The tail pipe of a small petrol engine is bolted to the muffler at its front end. Further back it needs a support that carries it but lets it grow as it warms.

The pipe is stainless steel, 30 mm outside with a 2 mm wall. From the muffler flange it drops 85 mm, then runs level along the upright wall of the engine's stand, with a gap of 4 mm between pipe and wall. The support point is an M8 bolt through that wall, 34 mm above the pipe's axis and 460 mm behind the muffler flange. On the bolt sits a spacer, 12 mm in diameter and 4.5 mm long, under a 24 mm washer.

Expect the pipe to be up to 500 K hotter than the stand. The load is the pipe's own weight, about 1.2 kg with its flange and lug, and engine vibration. We need 300 a year.

Over 460 mm the pipe grows by 460 × 18 × 10⁻⁶ × 500 = 4.1 mm. If it were fixed at both ends, that growth would strain the flange and the welds. So the lug is welded to the pipe and slides on the spacer, in a slot with 5 mm of travel each way.

The slot is 12.4 mm wide: enough to slide, and little enough to limit rattling. The 85 mm drop grows too, by 85 × 18 × 10⁻⁶ × 500 = 0.8 mm, and the slot has only 0.2 mm of play above the spacer. The pipe bends for the other 0.6 mm. If only the level run gave way, that would press the lug on the spacer with about 60 N and put some 24 MPa in the pipe; the drop bends too, so both stay below that. They are small, and the lug still slides. The plate is 4 mm thick, which fills the gap between pipe and wall and leaves 0.5 mm under the washer, so tightening the bolt never clamps it.

Stainless 304 matches the pipe for welding and stands the heat without a coating. It is a flat laser-cut piece.

Round the slot the lug keeps 7.8 mm of metal. Below, it widens to 48 mm and ends 8 mm under the pipe's axis, so it lies along the pipe's side and gives the welds length against vibration.

The part in CadQuery (millimetres):

```python
"""Pipe lug. The origin is the bolt's centre, on the face toward the pipe; x runs along the pipe, y points up."""

import math
import cadquery as cq

SPIGOT_L = 4
HUB_L = 30
CUT_LOW = 35
CUT_HIGH = 125
CUT_Z = (CUT_LOW + CUT_HIGH) / 2
KNIFE_T = 5
KNIFE_STEP = 14
CARRIER_Z, CARRIER_T = CUT_Z + KNIFE_STEP + KNIFE_T + 1, 10
HOUSING_Z = CARRIER_Z + CARRIER_T + HUB_L
DECK_Z = HOUSING_Z + SPIGOT_L
PIPE_LUG_T = 4
PIPE_Z = DECK_Z + 52
PIPE_BOLT = (260, PIPE_Z + 34)
PIPE_GROWTH = 5
PIPE_BUSH = (12, 8.4, 4.5)


def polar(r, degrees, centre=(0, 0)):
    return centre[0] + r * math.cos(math.radians(degrees)), centre[1] + r * math.sin(math.radians(degrees))


foot = PIPE_Z - 8 - PIPE_BOLT[1]
slot_w = PIPE_BUSH[0] + 0.4

# The angle at which the sloping side touches the right-hand rounding
run = 24 - PIPE_GROWTH
touch = math.degrees(math.atan2(foot, run) + math.acos(14 / math.hypot(run, foot)))
side_x, side_y = polar(14, touch, (PIPE_GROWTH, 0))
mid_x, mid_y = polar(14, (touch + 90) / 2, (PIPE_GROWTH, 0))

lug = (
    cq.Workplane("XY")
    .moveTo(-24, foot)
    .lineTo(24, foot)
    .lineTo(side_x, side_y)
    .threePointArc((mid_x, mid_y), (PIPE_GROWTH, 14))
    .lineTo(-PIPE_GROWTH, 14)
    .threePointArc((-mid_x, mid_y), (-side_x, side_y))
    .close()
    .moveTo(0, 0)
    .slot2D(2 * PIPE_GROWTH + slot_w, slot_w)
    .extrude(PIPE_LUG_T)
)

result = lug
```
